On the edge of each sliding plate, something must take the micrometer's push and also hold the coupling that lets it pull. That is this part; there are two in a unit.

Measure outward from the plate's edge along the spindle's axis. The aluminium plate has two M3 threads, 6.2 mm either side of the axis. A hardened anvil, with a shank 4.02 mm in diameter and 6 mm long under a 5.5 mm head, must sit on the axis with its head resting 8 mm out. A knurled collar, threaded M22 x 1 inside for 10 mm, goes on over the part. Its end face must come up hard against a stop 1 mm out, because a spring stack inside the collar is set from there.

The collar is tightened with 1.5 N m. The springs pull on it with up to 156 N, and the spindle brings 85 N either way. The collar has to come off again after 200 °C bakes.

The collar needs a definite stop, not just the end of a thread. So the part begins with a flange 24.5 mm in diameter and 1 mm thick, and the collar tightens on it. A relief 2 mm long and 20.6 mm in diameter follows, so that the M22 x 1 thread can be cut clear of the flange. The thread fills the remaining 5 mm. Tightening with 1.5 N m pulls with about 340 N, more than twice the springs' 156 N, so the seat never opens.

The anvil presses into a 4 mm bore on the axis and rests on the end face at 8 mm. Two M3 screws flank it, their heads sunk 3.3 mm so that they stay below that face. While the collar is tightened, each takes about 120 N sideways.

I turn it from 303, with flange, thread and bore in one chucking, so that the collar sits square to the anvil. The screw holes follow on the mill. Anti-seize on the thread lets the collar come off after a bake.

The part in OpenSCAD (millimetres):

```openscad
// Receiver. Flange, relief and M22 x 1 for the coupling collar; holds the anvil

$fn = 96;

CLEARANCE_M3 = 3.4;
COUNTERBORE_M3 = 6.0;
HEAD_SINK_M3 = 3.3;
RECEIVER_D = 22;
RECEIVER_L = 8;
RECEIVER_EDGE = 0.7;
RECEIVER_SCREW_OFF = 6.2;
RECEIVER_FLANGE_D = 24.5;  // the collar is tightened on this flange
RECEIVER_RELIEF_D = 20.6;
RECEIVER_RELIEF_L = 2;
ANVIL_SHANK_D = 4;
COLLAR_AT = 1;
SIDES = [-1, 1];
eps = 0.01;

// The turned body; the points are (radius, z).
module body() {
    rotate_extrude()
        polygon([
            [ANVIL_SHANK_D / 2, 0],
            [RECEIVER_FLANGE_D / 2, 0],
            [RECEIVER_FLANGE_D / 2, COLLAR_AT],
            [RECEIVER_RELIEF_D / 2, COLLAR_AT],
            [RECEIVER_RELIEF_D / 2, COLLAR_AT + RECEIVER_RELIEF_L],
            [RECEIVER_D / 2, COLLAR_AT + RECEIVER_RELIEF_L],
            [RECEIVER_D / 2, RECEIVER_L - RECEIVER_EDGE],
            [RECEIVER_D / 2 - RECEIVER_EDGE, RECEIVER_L],
            [ANVIL_SHANK_D / 2, RECEIVER_L]
        ]);
}

// Cutter for an M3 screw: the head sinks from the origin down, the hole goes through depth.
module counterbore(depth, sink) {
    translate([0, 0, -depth - eps])
        cylinder(d = CLEARANCE_M3, h = depth + 2 * eps);
    translate([0, 0, -sink])
        cylinder(d = COUNTERBORE_M3, h = sink + eps);
}

difference() {
    body();
    for (s = SIDES)
        translate([0, s * RECEIVER_SCREW_OFF, RECEIVER_L])
            counterbore(RECEIVER_L, HEAD_SINK_M3);
}
```
